At the back of a servo motor, an encoder 48 mm across and 33 mm long needs a cover that keeps out dust and water jets and carries the encoder's socket; 5,000 are wanted a year. From the end plate's face and the shaft's axis, the plate offers a 78 mm spigot 5 mm long with an O-ring, and M4 threads at 46.5 mm radius at 30°, 150° and 270°. The socket sits on a 42 mm square gasket 53 mm above the axis and 31 mm behind that face; its body is 27 mm across, its M3 screws stand on a 32 mm square, and its lead needs a loose turn behind the encoder.

The gasket reaches 31 + 21 = 52 mm behind the plate, so the cover is 53 mm long, which also leaves about 17 mm behind the encoder for the lead's turn. I make it a round can of about 84 mm, die cast in A380, with draft inside and out and a 3 mm end wall.

Only the mouth needs turning: a 78 mm bore 5.5 mm deep, with a lead-in that spares the O-ring. Three lugs 4 mm thick take the M4 screws outside the seal.

The socket's flat pad stands clear above the round wall on a neck with a 30 mm hole. The M3 holes go right through the pad and come out in the open beside the neck, so a leaking thread can't let water into the encoder's room. The neck and the pad's underside can't leave the mould along the can's axis, so the die has slides for them.

CAD program (CadQuery, mm):

```python
"""Encoder cover."""

import cadquery as cq

FRAME = 111
FLANGE_T = 12
HOUSING_L, BRAKE_HOUSING_L, PLATE_T, CAN_L = 147, 67, 7, 53
REAR_AT = FLANGE_T + HOUSING_L
BRAKE_AT = REAR_AT + PLATE_T
END_AT = BRAKE_AT + BRAKE_HOUSING_L
CAN_AT = END_AT + PLATE_T
CAN_SPIGOT_D = 78
RECESS_L = 5.5
STOCK = 0.5
LEAD_IN = 0.5
CAN_D, CAN_WALL, CAN_PAD, CAN_PAD_T, CAN_EDGE = 84, 3, 53, 5, 5
LUG_R = 46.5
LUG_D = 9
LUG_T = 4
ENCODER_SOCKET_AT = 271
SOCKET_PITCH = 32
SOCKET_HOLE = 30
GASKET_W = 42
CLEAR = {3: 3.4, 4: 4.5, 5: 5.5}

TOP = (0, CAN_PAD, ENCODER_SOCKET_AT - CAN_AT)


def turned(points):
    """Revolves a half section of (r, z) about z."""
    return cq.Workplane("XZ").polyline(points).close().revolve(360, (0, 0), (0, 1))


def socket_cone(r1, r2, length):
    """A cone from the socket face into the can."""
    return cq.Workplane(obj=cq.Solid.makeCone(r1, r2, length, cq.Vector(*TOP), cq.Vector(0, -1, 0)))


def bore_seat(d, mouth, floor):
    """A bored seat from z = mouth to its shoulder, with a lead-in."""
    way = 1 if floor > mouth else -1
    return turned([(0, mouth), (d / 2 + LEAD_IN, mouth), (d / 2, mouth + way * LEAD_IN), (d / 2, floor), (0, floor)])


def encoder_cover_room():
    inside, floor = CAN_SPIGOT_D / 2 - 0.3, CAN_L - CAN_WALL
    room = turned([(0, -STOCK), (inside, -STOCK), (inside - 1.2, floor), (0, floor)])
    return room.faces(">Z").edges().fillet(CAN_EDGE - CAN_WALL)


def encoder_cover_casting():
    r = CAN_D / 2
    can = (
        turned([(0, -STOCK), (r + 0.3, -STOCK), (r - 0.8, CAN_L), (0, CAN_L)])
        .faces(">Z").edges().fillet(CAN_EDGE)
    )
    lugs = (
        cq.Workplane("XY", origin=(0, 0, -STOCK))
        .polarArray(LUG_R - LUG_D / 2, 30, 360, 3)
        .slot2D(2 * LUG_D, LUG_D)
        .extrude(LUG_T + STOCK, taper=2)
    )
    gasket = cq.Sketch().rect(GASKET_W, GASKET_W).vertices().fillet(3)
    pad = (
        cq.Workplane("XZ", origin=TOP)
        .placeSketch(gasket)
        .extrude(CAN_PAD_T + 2, taper=-2.5)
        .intersect(socket_cone(65, SOCKET_HOLE / 2, CAN_PAD_T + 2))
    )
    boss = cq.Workplane("XZ", origin=TOP).circle(SOCKET_HOLE / 2 + CAN_WALL).extrude(20)
    return (
        can.union(lugs)
        .union(pad)
        .union(boss)
        .cut(encoder_cover_room())
        .cut(socket_cone(SOCKET_HOLE / 2, SOCKET_HOLE / 2 - 0.8, 20))
    )


facing = cq.Workplane("XY", origin=(0, 0, -STOCK)).circle(FRAME).extrude(STOCK)
lug_holes = cq.Workplane("XY").polarArray(LUG_R, 30, 360, 3).circle(CLEAR[4] / 2).extrude(LUG_T)
socket_holes = (
    cq.Workplane("XZ", origin=TOP)
    .rarray(SOCKET_PITCH, SOCKET_PITCH, 2, 2)
    .circle(3 / 2)
    .extrude(CAN_PAD_T + 2)
)

result = (
    encoder_cover_casting()
    .cut(facing)
    .cut(bore_seat(CAN_SPIGOT_D, 0, RECESS_L))
    .cut(lug_holes)
    .cut(socket_holes)
)
```
